- This is the rim and web of a robotic mower's driven wheel, between a metal hub and a soft tyre.
- Origin: on the axle in the middle of the tread, z outward.
- Hub: flange face at z = -8; sleeve 18 mm across, to z = 3; three pegs, 7 mm, on a 36 mm circle, reaching z = -2.
- A cap is clamped against the wheel's centre at z = 0.5 by the axle nut; between radii 46 and 91 it dips to z = 10.
- Tyre: 36 mm wide, bore 223 mm before stretching by about 2 %; its lip covers the rim's outer edge at z = 15, and twelve keys, 3 mm wide and 8 mm deep, reach inward from there.
- The fixed motor mount reaches z = -15 within radius 37.
- Load: 118 N on the tread, 6.5 N m peak.
- Wet grass, sun, stones.
- 40,000 a year.

PP is light, tough and cheap, and the loads are low, so one moulding does it. Plain PP turns brittle in the sun, so the grade must be UV-stabilised.

- Peak torque puts 6500 / 18 / 3 = 120 N on each peg. Over 7 x 6 mm that is 3 MPa.
- The 3 mm web is a shallow cone. It starts at the hub flange, clears the motor mount and meets the rim near its inner edge.
- Nine ribs on the outer side stiffen the web. They stop at z = -0.5, below the cap.
- The rim is 228 mm across, which stretches the tyre by 2 %. It thins from about 3.6 mm at the web to 2.6 mm at the open edge.
- Twelve notches, 3.4 mm wide and open at that edge, take the tyre's keys, so torque does not depend on friction.
- Small crush ribs at the pegs, the sleeve and the flange take up the play that a moulded fit would leave.

CAD program (CadQuery, mm):

```python
"""Wheel. z = 0 lies in the middle of the tread."""

import math
import cadquery as cq

SIDES = (1, -1)  # left, right
WALL = 3
SKIN = 2.5  # thickness of the cap under the axle nut
DRAFT = 1
HUB_X, HUB_L, HUB_D, PEG_D, PEG_PCD = 219, 16, 18, 7, 36
WHEEL_X = 232
WHEEL_W = 36
RIM_R = 114
WHEEL_RIBS = 9
TYRE_KEYS, TYRE_KEY = 12, (3, 8)  # ribs inside the tyre that lie in notches of the rim: wide, deep
CRUSH = 0.12


def slope(angle):
    return math.tan(math.radians(angle))


def profile(points):
    """A closed section through corners (x, y, radius)."""
    section = cq.Sketch().polygon([p[:2] for p in points + points[:1]])
    for x, y, radius in [p for p in points if len(p) > 2]:
        section = section.reset().vertices(cq.selectors.NearestToPointSelector((x, y, 0))).fillet(radius)
    return section.reset()


def peg(d, z0, z1, draft=DRAFT):
    """A boss or a hole: d across at z0, narrowing toward z1."""
    start, way, height = cq.Vector(0, 0, z0), cq.Vector(0, 0, math.copysign(1, z1 - z0)), abs(z1 - z0)
    if draft:
        return cq.Workplane(obj=cq.Solid.makeCone(d / 2, d / 2 - height * slope(draft), height, start, way))
    return cq.Workplane(obj=cq.Solid.makeCylinder(d / 2, height, start, way))


def rib(x0, x1, z0, z1, t=2):
    """A wall along x from x0 to x1, t thick at its root z0."""
    inset = abs(z1 - z0) * slope(0.6)
    return (
        cq.Workplane("XY", origin=((x0 + x1) / 2, 0, z0))
        .rect(x1 - x0, t)
        .workplane(offset=z1 - z0)
        .rect(x1 - x0 - 2 * inset, t - 2 * inset)
        .loft(ruled=True)
    )


def ring(body, radius, count, start=0):
    """Copies of a body, turned about the axle."""
    shape = body.val()
    return cq.Workplane("XY").polarArray(radius, start, 360, count).eachpoint(lambda loc: shape.moved(loc))


seat, face, half = HUB_X + 5 - WHEEL_X, HUB_X + HUB_L - SKIN - WHEEL_X, WHEEL_W / 2
bore = HUB_D / 2 + 0.1

section = profile([
    (bore + 0.1, seat), (27, seat), (94, 4 - half, 6), (100, 0.5 - half, 4),
    (RIM_R + 0.6, 0.5 - half, 1), (RIM_R, half - 3), (RIM_R - 2.6, half - 3), (RIM_R - 3.1, 3.5 - half, 1),
    (101, 3.5 - half, 1), (95, 7 - half, 9), (27, seat + WALL), (bore + 3.2, seat + WALL),
    (bore + 3, face), (bore, face),
])
wheel = cq.Workplane("XZ").placeSketch(section).revolve(360, (0, 0, 0), (0, 1, 0))

# ribs behind the cap
rib_space = (
    cq.Workplane("XZ")
    .polyline([(5, seat + 1), (27, seat + 1), (95, 5.5 - half), (100, 2 - half), (120, 2 - half), (120, 20), (5, 20)])
    .close()
    .revolve(360, (0, 0, 0), (0, 1, 0))
)
cap_rib = rib(12, RIM_R - 1.5, -half, face - 1, 2.2).intersect(rib_space)
wheel = wheel.union(ring(cap_rib, 0, WHEEL_RIBS, 180 / WHEEL_RIBS))

# sockets for the hub's pegs
wheel = wheel.union(ring(peg(PEG_D + 6, seat + 1, face), PEG_PCD / 2, 3))
wheel = wheel.cut(ring(peg(PEG_D + 0.3, seat, face + 1), PEG_PCD / 2, 3))

# crush ribs on the pegs, on the hub and on its flange take up all play
for s in SIDES:
    crush_rib = peg(1.6, face - 1, seat + 1, 0).translate((0, s * (PEG_D / 2 + 0.6), 0))
    wheel = wheel.union(ring(crush_rib, PEG_PCD / 2, 3))
wheel = wheel.union(ring(peg(1.6, face, seat + 1, 0), HUB_D / 2 + 0.55, 6, 30))
wheel = wheel.union(ring(rib(HUB_D / 2 + 2, PEG_PCD / 2 + 5, seat + 1, seat - CRUSH, 1.6), 0, 3, 60))

# notches for the tyre's keys
notch = rib(-3, 3, half - 2, half - 3.5 - TYRE_KEY[1], TYRE_KEY[0] + 0.4)
wheel = wheel.cut(ring(notch, RIM_R - 1.5, TYRE_KEYS))

result = wheel
```
